Two live copper charging contacts hang through an opening in a robot's steel floor plate. You design what carries them and keeps them apart from the steel.

Take the opening's centre as datum. The opening is 100 wide and 110 long, and your part lies on top of the floor. The contacts are 40 × 100, centred at x ±25, with their backs level with the floor's upper face. Each is held by two M6 screws at y ±22, inside metal bushes 12 in diameter and 12.6 long, with a collar 18 in diameter and 3 thick on top, that carry 40 A at 28.8 V up to the cables. The clamp load must go through the bushes, not through your part. Floor holes for M5 screws, put in from below, are at x ±54, y ±63.

Swivelling castors sweep past at x ±77. Floor water can splash up. One per robot, 60 a year.

The part has to insulate, stay flat and hold a thread, and it may get wet. Acetal does all four and hardly takes up water, so I cut it from 12 mm plate.

The thickness follows from the bushes: at 12 they stand 0.6 proud, and the joint from contact to cable stays metal on metal even if the plate is a little thick. Extruded plate sold as 12 can measure over 13, which would keep the bushes off the contacts, so it must be planed to 12 ± 0.2 first. Four 12.5 holes let the bushes pass freely, and the contacts hang by the 18 collars, which can't follow.

The outline is 124 × 142. It laps the floor by 12 at the sides and 16 at the ends, leaves 8 from each fixing screw's centre to the edge, and stays 15 inside the castors' sweep. The fixing holes are tapped M5 straight into the acetal, since 12 mm gives more than two diameters of thread and no nuts are then needed near live parts. Corners are rounded to 8.

CAD program (build123d, mm):

```python
"""Charge insulator."""

from build123d import *

SIDES = (1, -1)
CHARGE_X = 25
CHARGE_SCREWS = 44
INSULATOR, INSULATOR_SCREWS = (124, 142, 12), (108, 126)
CHARGE_BUSH_D = 12


def grid(size, x=0, y=0):
    """The four corners of a rectangle about x, y."""
    return [(x + i * size[0] / 2, y + j * size[1] / 2) for i in SIDES for j in SIDES]


with BuildPart() as insulator:
    with BuildSketch():
        RectangleRounded(*INSULATOR[:2], 8)
    extrude(amount=INSULATOR[2])
    with Locations(*grid((2 * CHARGE_X, CHARGE_SCREWS))):
        Hole(CHARGE_BUSH_D / 2 + 0.25)
    with Locations(*grid(INSULATOR_SCREWS)):
        Hole(5 / 2)  # M5

result = insulator.part
```
